A robot's wrist tilts between the two sides of a forearm fork, and one part must hold the fixed ring of the tilt reducer in the fork and also carry a bearing of the tilting head. From the fork's outer face, positive outward: a 90 mm bore runs through to -15 mm, with twelve M4 threads on a 99 mm circle round it; the 75 × 95 × 10 bearing lies from -26 to -16 and must slide on at assembly; the reducer's 85 mm ring lies from -2 to 8, with eight M4 screws of class 12.9 on a 75 mm circle, and its flexible cup is 64 mm across; a pulley begins at 18. The torque reaches 180 Nm when the brake grabs. 100 a year.

The walls are thin and the threads are heavily loaded, so I turn this from C45 steel.

The journal is 74.98 mm, a sliding fit, and ends at an 81 mm shoulder that faces only the bearing's inner ring. Inside, a 67 mm bore clears the flexible cup by 1.5 mm and leaves a 4 mm wall.

An 89.88 mm body fills the fork's bore, and a 108 mm flange, 4 mm thick, takes the twelve M4 screws. At about 4.1 kN each they hold 12 × 4.1 kN × 0.12 × 0.0495 m = 290 Nm by friction, well above 180.

The reducer's ring drops into an 85 mm recess whose rim stands 10 mm out, 2 mm past the ring, to centre a cap. The rim is 91 mm outside, just clear of the flange screws' heads. Eight M4 threads, 7 mm deep, lie at its floor. Their screws must be class 12.9: at about 6.9 kN each they hold 8 × 6.9 kN × 0.12 × 0.0375 m = 248 Nm, while class 8.8 at 4.1 kN would slip at 148 Nm.

The part in FreeCAD (millimetres):

```python
"""Bend sleeve. z runs outward from the fork's middle plane; the fork's outer face, the brief's zero, is at z = 62."""

import math
import FreeCAD as App
import Part
from FreeCAD import Vector


def polar(radius, angle):
    return radius * math.cos(math.radians(angle)), radius * math.sin(math.radians(angle))


def bolt_circle(d, count, start=0):
    return [polar(d / 2, start + k * 360 / count) for k in range(count)]


LARGE_PLAY = 0.12
LEAD_IN = 0.5
PITCH = {3: 0.5, 4: 0.7, 5: 0.8, 6: 1, 8: 1.25, 10: 1.5, 12: 1.75}  # ISO 261
CLEAR = {3: 3.4, 4: 4.5, 5: 5.5, 6: 6.6, 8: 9, 10: 11, 12: 13.5}  # ISO 273
SLIP = 0.02  # a bought H7 hub on an h6 shaft; a bearing's ring that slides into its seat (H7) or onto its journal (g6)
WAVE_25 = {"d": 85, "circle": 75, "screw": 4, "count": 8}
BEARINGS = {"61815": (75, 95, 10)}
QUILL_FACE = 62
FORK_GAP = 47
SLEEVE_SCREWS = bolt_circle(99, 12)
HEAD_HALF = 46


def turned(profile, edge=LEAD_IN):
    """Revolves (diameter, z) corners, listed anticlockwise; square outside corners get a lead-in chamfer."""
    points, outline = [Vector(d / 2, z, 0) for d, z in profile], []
    for before, here, after in zip(points[-1:] + points, points, points[1:] + points[:1]):
        a, b = before - here, after - here
        size = min(edge, a.Length / 2.5, b.Length / 2.5)
        square = min(a.Length, b.Length) > 0.9 and abs(a.dot(b)) < 1e-9 and b.cross(a).z > 0
        if square:
            outline += [here + a * (size / a.Length), here + b * (size / b.Length)]
        else:
            outline.append(here)
    section = [Vector(p.x, 0, p.y) for p in outline]
    face = Part.Face(Part.makePolygon(section + section[:1]))
    return face.revolve(Vector(0, 0, 0), Vector(0, 0, 1), 360)


def drilled(z, points, d, depth):
    return [Part.makeCylinder(d / 2, depth, Vector(x, y, z - depth)) for x, y in points]


def tapped(z, points, m, depth, run_out=3):
    """A blind hole is drilled run_out pitches deeper than its thread."""
    core = round(m - PITCH[m] + 0.01, 1)
    return [thread.fuse(drill) for thread, drill in zip(drilled(z, points, m, depth),
                                                      drilled(z, points, core, depth + run_out * PITCH[m]))]


def spline_screws(wave):
    return bolt_circle(wave["circle"], wave["count"], 180 / wave["count"])


journal = BEARINGS["61815"][0] - SLIP
part = turned([(67, 36), (journal, 36), (journal, HEAD_HALF), (81, HEAD_HALF), (81, FORK_GAP), (90 - LARGE_PLAY, FORK_GAP), (90 - LARGE_PLAY, QUILL_FACE),
               (108, QUILL_FACE), (108, 66), (91, 66), (91, 72), (WAVE_25["d"], 72), (WAVE_25["d"], 60), (67, 60)])
part = part.cut(drilled(66, SLEEVE_SCREWS, CLEAR[4], 4))
part = part.cut(tapped(60, spline_screws(WAVE_25), WAVE_25["screw"], 7))

result = part
Part.show(result)
```
